This sheet passes protons through an electrolyser cell and keeps hydrogen, below, from water and oxygen, above. Positions are from the stack's axis, x right, y back, in mm.

- Active area 46 × 50, catalysed on both faces, between felts.
- It lies in a frame's rebate 0.15 deep and mustn't carry clamp force. The lands beside the rebate do: they start 31 out on each side and are 47 long. Collars of 12.3 diameter surround (±34.5, 0).
- A seal in a 1.7 groove presses from below. Its centre line is a 52 × 56.5 loop, with an ear of radius 4.5 round the 3.5 hydrogen manifold at (0, -34.5) and a lobe of radius 2.5 about (4, 30). The rebate reaches 1.5 past this groove, through the lands.
- Above the border lies the subgasket, a smooth film 0.05 thick with a 48 × 52 window. Round the hydrogen manifold a gas O-ring, 4 × 1.6, presses it down onto the sheet.
- At the corners the rebate runs out to the pack's edge, 85 square, cut 8 × 45°. Sleeves of 7 diameter stand at (±33.5, ±33.5), in 7.4 holes in the frame.
- A key bar on the stacking jig runs in a notch in the pack's back edge, 4 wide and 1.5 deep, centred on x = 24. It keeps layers from going on turned or upside down.
- Hydrogen to 25 bar, proof 37.5; wet, 75 °C.
- 6,800 yearly.

The sheet must seal at its border without becoming part of the clamp. I use perfluorosulphonic acid film, which conducts protons when wet, 0.125 mm thick. Swollen, it should reach 0.143 mm at most. That still fits the 0.15 mm rebate, so the lands stay shut.

The outline keeps 0.5 mm away from lands and collars. It reaches at least 1 mm past the seal's groove everywhere, so the seal always presses on film. Round the hydrogen manifold the film follows the seal's ear and has a 3.5 mm hole.

Only the four corners run out to the pack's edge. Their 7.4 mm holes fit over the 7 mm sleeves and locate the sheet. It can shift on them by 0.2 mm, and the frame, whose holes are as wide, by 0.2 mm the other way. That makes 0.4 mm, less than the sheet's 0.5 mm of room. The water manifolds lie outside the sheet, so it needs no holes for them.

The film is die cut. Catalyst inks are then screen printed on both faces, iridium above for oxygen and platinum below for hydrogen, through a mask that leaves the border bare.

CAD program (OpenSCAD, mm):

```openscad
// Membrane. Lies in the cathode frame's rebate, located on the corner sleeves. It is its own gasket: cathode seal, gas O-ring and the hydrogen's pressure shut it onto the smooth subgasket.
// Its catalysts are coats a few microns thick on the active area: iridium above, platinum below.

$fn = 96;

SIDE = 85;
CORNER_CUT = 8;  // bipolar plates and frames, at 45 degrees
CUT_R = 0.5;  // corners of stamped and moulded outlines
// a notch in the back of every layer runs on the stacking jig's key bar: none goes on turned or upside down
KEY_ASIDE = 24;
KEY_W = 4;
KEY_DEPTH = 1.5;
ROD_CORNER = 33.5;  // two on each diagonal
SLEEVE_HOLE = 7.4;
MEMBRANE_T = 0.125;
// the rebate leaves a land along each side, and a collar round each water O-ring: the clamp's hard stop, at 13 MPa
LAND_IN = 31;
LAND_L = 47;
COLLAR_W = 0.9;
MEMBRANE_BORDER = 1;  // beyond the cathode seal's groove at the least
MEMBRANE_PLAY = 0.5;  // short of the lands
WATER_IN = 0;
WATER_OUT = 180;
HYDROGEN = 270;
WATER = [WATER_IN, WATER_OUT];
// manifolds, from the stack's axis; the water's lie outside the cathode seal
WAY_OUT = 34.5;
GAS_WAY_D = 3.5;
GAS_EAR_R = 4.5;
// the cathode seal's lobe, at the back
LOBE_OUT = 30;
LOBE_ASIDE = 4;
LOBE_R = 2.5;
GROOVE_W = 1.7;
WATER_RING_ID = 8;  // through the cathode frame, from plate to subgasket: squeezed 24%
WATER_RING_CORD = 1.25;
WATER_RING_BORE = WATER_RING_ID + 2 * WATER_RING_CORD;
QUARTERS = [0, 90, 180, 270];


// Places its children at these angles about the stack's axis, each with its x pointing outward.
module around(angles, out, aside = 0) {
    for (angle = angles)
        rotate(angle) translate([out, aside]) children();
}

// Rounds the inner and outer corners of an outline.
module rounded(r) {
    offset(r = r) offset(r = -2 * r) offset(delta = r) children();
}

// The pack's square, with cut corners and key notch.
module pack_outline() {
    difference() {
        hull() {
            square([SIDE, SIDE - 2 * CORNER_CUT], center = true);
            square([SIDE - 2 * CORNER_CUT, SIDE], center = true);
        }
        translate([KEY_ASIDE, SIDE / 2])
            square([KEY_W, 2 * KEY_DEPTH], center = true);
    }
}

// An ear of the cathode seal's room, grown all round, that reaches back inward along x.
module ear(ear_r, grow) {
    hull() {
        circle(ear_r + grow);
        translate([-2 * ear_r, 0]) circle(ear_r + grow);
    }
}

// The membrane's room between the cathode frame's four lands, drawn in from them by inset. It runs out at the pack's corners.
module rebate_plan(inset = 0) {
    border = GROOVE_W / 2 + MEMBRANE_BORDER + MEMBRANE_PLAY - inset;
    rounded(CUT_R + inset) {
        difference() {
            square(SIDE + CORNER_CUT, center = true);
            around(QUARTERS, LAND_IN - inset)
                translate([0, -LAND_L / 2 - inset])
                    square([SIDE / 2, LAND_L + 2 * inset]);
            around(WATER, WAY_OUT)
                circle(WATER_RING_BORE / 2 + COLLAR_W + inset);
        }
        around([HYDROGEN], WAY_OUT) ear(GAS_EAR_R, border);
        translate([LOBE_ASIDE, LOBE_OUT]) rotate(90) ear(LOBE_R, border);
    }
}


linear_extrude(MEMBRANE_T)
    difference() {
        rounded(CUT_R)
            intersection() {
                pack_outline();
                rebate_plan(MEMBRANE_PLAY);
            }
        around(QUARTERS, ROD_CORNER, ROD_CORNER) circle(d = SLEEVE_HOLE);
        around([HYDROGEN], WAY_OUT) circle(d = GAS_WAY_D);
    }
```
